Solvent vapour condenses on this part, which carries cooling water through an evacuated glass condenser that needs at least 1,300 cm² of cooled surface. Heights count from the water inlet: the jacket's bore is 75 mm, six dents in its wall reach in to a 64 mm circle near 30 and 235 mm to hold the part, a 20 mm return pipe stands on the axis, and the outlet tube crosses with its underside at 254 mm; water must enter and leave at the foot, the return pipe taking it up again. Water at 1 bar above atmosphere inside and vacuum outside make a difference of 2 bar, the vapour is water, ethanol or acetone at up to 99 °C, and 3,000 condensers are built a year.

Surface in a short height decides the shape. One coil at the outer radius gives only about 800 cm² in 18 turns, so a second is nested inside it.

- **Path.** One tube winds up at 28 mm radius, crosses over at the top, and winds down at 18 mm. Both ends lie at the foot, where inlet and return pipe are.
- **Surface.** About 5,280 mm of 8 mm tube gives π × 8 × 5,280 = 1,330 cm².
- **Gaps.** A pitch of 13.5 mm leaves 5.5 mm between turns for vapour and drops. The coils stand 2 mm apart, and the inner one clears the return pipe by 4 mm.
- **Height.** The winding rises 243 mm and passes 7 mm under the outlet tube.
- **Wall.** 1 mm carries 0.2 MPa × 3 / 1 = 0.6 MPa.
- **Crossover.** Its bend has a 12 mm radius, 1.5 tube diameters.

Borosilicate tube is wound hot and annealed. It resists the solvents and fuses to the glass round it.

The model, in build123d:

```python
"""Cooling coil. One tube: the outer coil winds up, crosses over, and the inner coil winds down.
z = 0 lies 26 mm below the water inlet, from which the brief counts heights."""

from math import acos, atan2, cos, degrees, hypot, radians, sin
from build123d import *

COIL_D, COIL_WALL, COIL_R, INNER_R, COIL_PITCH, COIL_TURNS, COIL_Z, COIL_LEAD = 8, 1, 28, 18, 13.5, 18, 26, 18
PORT_ANGLE = 83


def polar(r, angle):
    return r * cos(radians(angle)), r * sin(radians(angle))


def built(plus, minus=()):
    with BuildPart() as part:
        for body in plus:
            add(body)
        for body in minus:
            add(body, mode=Mode.SUBTRACT)
    return part.part


COIL_ANGLE, CROSS_R = PORT_ANGLE + COIL_LEAD, 1.5 * COIL_D
CROSS_AT = (COIL_R - CROSS_R, CROSS_R)  # middle of the bend that leads from the outer coil to the inner
CROSS_ANGLE = degrees(atan2(CROSS_AT[1], CROSS_AT[0]) + acos((INNER_R - CROSS_R) / hypot(*CROSS_AT)))


def wound(path, d, bore=0):
    """Wire or tube along a level or rising path."""
    with BuildPart() as length:
        with BuildSketch(Plane(path @ 0, x_dir=(0, 0, 1), z_dir=((path % 0).X, (path % 0).Y, 0))):
            Circle(d / 2)
            if bore:
                Circle(bore / 2, mode=Mode.SUBTRACT)
        sweep(path=path, is_frenet=isinstance(path, Helix))
    return length.part


bore, top = COIL_D - 2 * COIL_WALL, COIL_Z + COIL_TURNS * COIL_PITCH
with BuildLine(Plane.XY.offset(top)) as over:
    Line((COIL_R, 0), (COIL_R, CROSS_R))
    Line(CenterArc(CROSS_AT, CROSS_R, 0, CROSS_ANGLE) @ 1, polar(INNER_R, CROSS_ANGLE))
outer, inner = wound(Helix(COIL_PITCH, COIL_PITCH, COIL_R), COIL_D, bore), wound(Helix(COIL_PITCH, COIL_PITCH, INNER_R, lefthand=True), COIL_D, bore)
lengths = [*[Pos(0, 0, COIL_Z + k * COIL_PITCH) * outer for k in range(COIL_TURNS)], wound(over.wire(), COIL_D, bore),
           *[Pos(0, 0, COIL_Z + k * COIL_PITCH) * Rot(0, 0, CROSS_ANGLE) * inner for k in range(COIL_TURNS)]]
ends = [lengths[k].faces().filter_by(GeomType.PLANE).sort_by(Axis.Z)[0] for k in (0, COIL_TURNS + 1)]
walls = [face for length in lengths for face in length.faces() if not face.is_planar]

result = built([Solid(Shell(walls + ends)).rotate(Axis.Z, COIL_ANGLE)])
```
